The barn doors of a stage light drop from above into a claw seat and would rattle there. Design the piece that presses them forward against the claws' lips.

Datum: the lens axis, and the rear face of the doors' steel frame when seated. The frame's straight lower edge ends up 102 mm below the axis. It may arrive up to 2 mm too far back, and can be pushed back 1 mm in use before it meets the claws. Your part mounts under the bottom claw, whose underside is 112 mm below the axis at the screws and rises 0.6° toward the front, with two M3 screws 9.2 mm each side of centre and 11.5 mm behind the datum. A slot in the claw's front, 15.2 mm wide, is yours to pass through; its floor lies 3.5 mm behind the datum. Nothing may stand higher than 94.5 mm below the axis, where accessories would catch on it.

Doors go in and out daily, without tools. 3,000 a year.

One bent strip can both guide the doors in and press on them. It is laser-cut from 0.5 mm spring steel, folded with 2 mm inside radii, tumbled and blackened.

The strip lies under the claw, turns up through the slot as a leg, and ends in a ramp that leans back 2.5 mm. The frame's edge, coming down, lands on the ramp and is led forward onto the leg. The ramp's tip is about 97 mm below the axis, lower than the line where accessories could catch.

The leg is 14 mm wide, which leaves 0.6 mm a side in the slot. At the screws the strip widens to 26.4 mm to hold two 3.4 mm holes; two screws also keep it from turning. The rear end is bent down as a finger tab.

With its face on the datum, the leg would only touch the seated frame, and the doors could still rattle. So the lower fold is opened by 1.7°: the free leg stands 0.3 mm ahead of the datum at the frame's edge, 10 mm above the fold, and the seated frame bends it back. The ramp's tip comes 0.4 mm forward with the leg. It still reaches 2.2 mm behind the datum, enough for a frame that arrives 2 mm too far back. The 3.4 mm holes in spring and claw leave the M3 screws 0.2 mm a side each, so the spring could sit 0.4 mm too far back and not press at all: the leg is held to a gauge at that 0.3 mm while the screws are tightened. The preload and the life of the bends are still to be tested.

The ramp needs more room behind it than the slot has. With the frame seated, its tip ends 3.05 mm behind the datum, 0.45 mm short of the slot's floor. The tip is 15 mm above the lower fold, so when the frame is pushed back 1 mm, the tip goes back about 1.5 mm. It strikes the floor after 0.3 mm, and a harder push bends the ramp. So the claw's designer is asked to make the slot 1.5 mm deeper behind the ramp, to 5 mm behind the datum, from 100 mm below the axis upward. The claw's lip is 3 mm thick there and keeps 1.5 mm across the slot.

The part in FreeCAD (millimetres):

```python
"""Door spring. x runs across, y up from the lens axis, z back; the datum, the rear face of the doors' frame, is at z = -5.5."""

import FreeCAD as App
import Part
from FreeCAD import Vector
from math import radians, tan

frame_z = 38
claw_r = 112
door_spring_x = 9.2
door_spring_z = 6
door_z = -7
door_t = 1.5


def folded(points, t, r, width):
    """A strip of thickness t along the middle line through points, (z, y), with inside bend radius r."""
    line = [Vector(0, y, z) for z, y in points]
    normals = [Vector(0, b.z - a.z, a.y - b.y).normalize() for a, b in zip(line, line[1:])]
    pairs = list(zip(normals[:1] + normals, normals + normals[-1:]))
    miters = [(m + n) * (t / 2 / (1 + m.dot(n))) for m, n in pairs]
    left = [p + m for p, m in zip(line, miters)]
    right = [p - m for p, m in zip(line, miters)]
    outline = Part.makePolygon(left + right[::-1] + left[:1])
    body = Part.Face(outline).extrude(Vector(width, 0, 0)).translated(Vector(-width / 2, 0, 0))

    # the inside of each bend first, then the outside
    bends = [
        (a, b) if m.cross(n).x < 0 else (b, a)
        for a, b, (m, n) in list(zip(left, right, pairs))[1:-1]
    ]
    for corners, radius in zip(zip(*bends), (r, r + t)):
        edges = [
            min(body.Edges, key=lambda e: e.CenterOfMass.distanceToPoint(p))
            for p in corners
        ]
        body = body.makeFillet(radius, edges)
    return body


def door_spring_line():
    """Middle line of the spring that presses the door frame forward, (z, y): a ramp whose tip stays inside the claw's lip, leg, base, finger tab."""
    leg, base = door_z + door_t + 0.25, lambda z: -claw_r - 0.65 + (frame_z - z) * tan(radians(0.6))
    # the lower fold is opened by 1.7°, so that the free leg stands 0.3 ahead of the datum at the frame's edge
    free = lambda z, y: (z - (y - base(leg)) * tan(radians(1.7)), y)
    return [free(leg + 2.6, -97.3), free(leg, -101), (leg, base(leg)), (13, base(13)), (20, -123)]


ears = folded(door_spring_line(), 0.5, 2, 2 * door_spring_x + 8).common(
    Part.makeBox(40, 15, 8, Vector(-20, -120, door_spring_z - 4))
)
holes = [
    Part.makeCylinder(3.4 / 2, 4, Vector(x, -claw_r - 2, door_spring_z), Vector(0, 1, 0))
    for x in (door_spring_x, -door_spring_x)
]
spring = folded(door_spring_line(), 0.5, 2, 14).fuse(ears).cut(holes).removeSplitter()

result = spring
Part.show(result)
```
